- Holds the sapphire on which a floating compass card turns, and fastens the card to its float.
- Datum: top of the card; heights run up.
- Card: 0.5 mm, with an 8.1 mm hole, to be centred closely. The float's 0.3 mm top sheet lies under it, then a nut, M8 x 0.75, 6 mm long.
- Jewel: 4 mm across, 2.5 mm high, with a cup 1.5 mm deep that opens downward.
- The fixed point touches the cup at height 4. It is a 1.5 mm needle; its thicker post begins at -8.5.
- The card tilts 9 degrees on the point.
- Cover glass: at height 8.3. If the boat drops, the card may lift, but the point must not leave the cup.
- About 0.05 N on the jewel, in petroleum distillate.
- The jewel must be renewable with a screwdriver. 300 a year.

The glass serves as the card's upper stop. The cap's top is at 7.5, so the card can lift 0.8 mm, and the cup is 1.5 mm deep: the point stays in.

Under a 12 mm flange that presses on the card, a plain 8 mm shoulder runs down 0.7 mm and fills the card's hole. Without it the thread's relief, about 7 mm across, would lie there and let the card sit off centre by half a millimetre.

The jewel is glued into a pocket from 2.5 to 5. Below it the bore is 5 mm wide down to the cap's lower end at -6. There, 10 mm under the point, a 9 degree tilt brings the needle's side to 2.3 mm from the axis, inside the 2.5 mm radius.

A slot 1 mm wide and 1.5 mm deep takes the screwdriver and leaves 1 mm of metal over the jewel. The cap is turned from brass C360.

CAD program (OpenSCAD, mm):

```openscad
// Jewel cap.

$fn = 96;

GAP = 0.05;
SLOT_W = 1;
SLOT_H = 1.5;
POINT_Z = 13.5;
CARD_T = 0.5;
CARD_Z = 9;

// the plain shoulder centres the card
CAP_M = 8;
CAP_PITCH = 0.75;
CAP_SHOULDER = 0.7;
CAP_THREAD_L = 6;
CAP_BORE = 5;

// the glass stops the cap before the point can leave the jewel's cup
CAP_D = 12;
CAP_FLANGE = 1.5;
CAP_TOP = 7.5;

JEWEL_D = 4;
JEWEL_T = 2.5;
JEWEL_CUP = 1.5;
JEWEL_Z = POINT_Z - JEWEL_CUP - CARD_Z - CARD_T;

// A threaded length from z0 down to z1, with its relief and its chamfer.
function threaded(m, pitch, z0, z1) =
    let (root = m / 2 - 0.7 * pitch)
    [
        [root, z0],
        [root, z0 - 2 * pitch],
        [m / 2, z0 - 2 * pitch],
        [m / 2, z1 + 0.7 * pitch],
        [root, z1]
    ];

// A quarter round from the top of its circle to the side.
function quarter_round(centre, radius, steps = $fn / 4) =
    [for (i = [0 : steps])
        let (a = 90 * (1 - i / steps))
        centre + radius * [cos(a), sin(a)]];

module cap() {
    r = CAP_M / 2;
    seat = JEWEL_D / 2 + GAP;
    mouth = CAP_BORE / 2;
    round_r = 3;

    difference() {
        rotate_extrude()
            polygon(concat(
                [[0, CAP_TOP]],
                quarter_round([r - round_r, CAP_TOP - round_r], round_r),
                [
                    [r, CAP_FLANGE],
                    [CAP_D / 2, CAP_FLANGE],
                    [CAP_D / 2, 0],
                    [r, 0],
                    [r, -CAP_SHOULDER]
                ],
                threaded(CAP_M, CAP_PITCH, -CAP_SHOULDER, -CAP_THREAD_L),
                [
                    [mouth, -CAP_THREAD_L],
                    [mouth, JEWEL_Z - 0.3],
                    [seat, JEWEL_Z],
                    [seat, JEWEL_Z + JEWEL_T],
                    [0, JEWEL_Z + JEWEL_T]
                ]
            ));

        translate([0, 0, CAP_TOP])
            cube([CAP_D, SLOT_W, 2 * SLOT_H], center = true);
    }
}

cap();
```
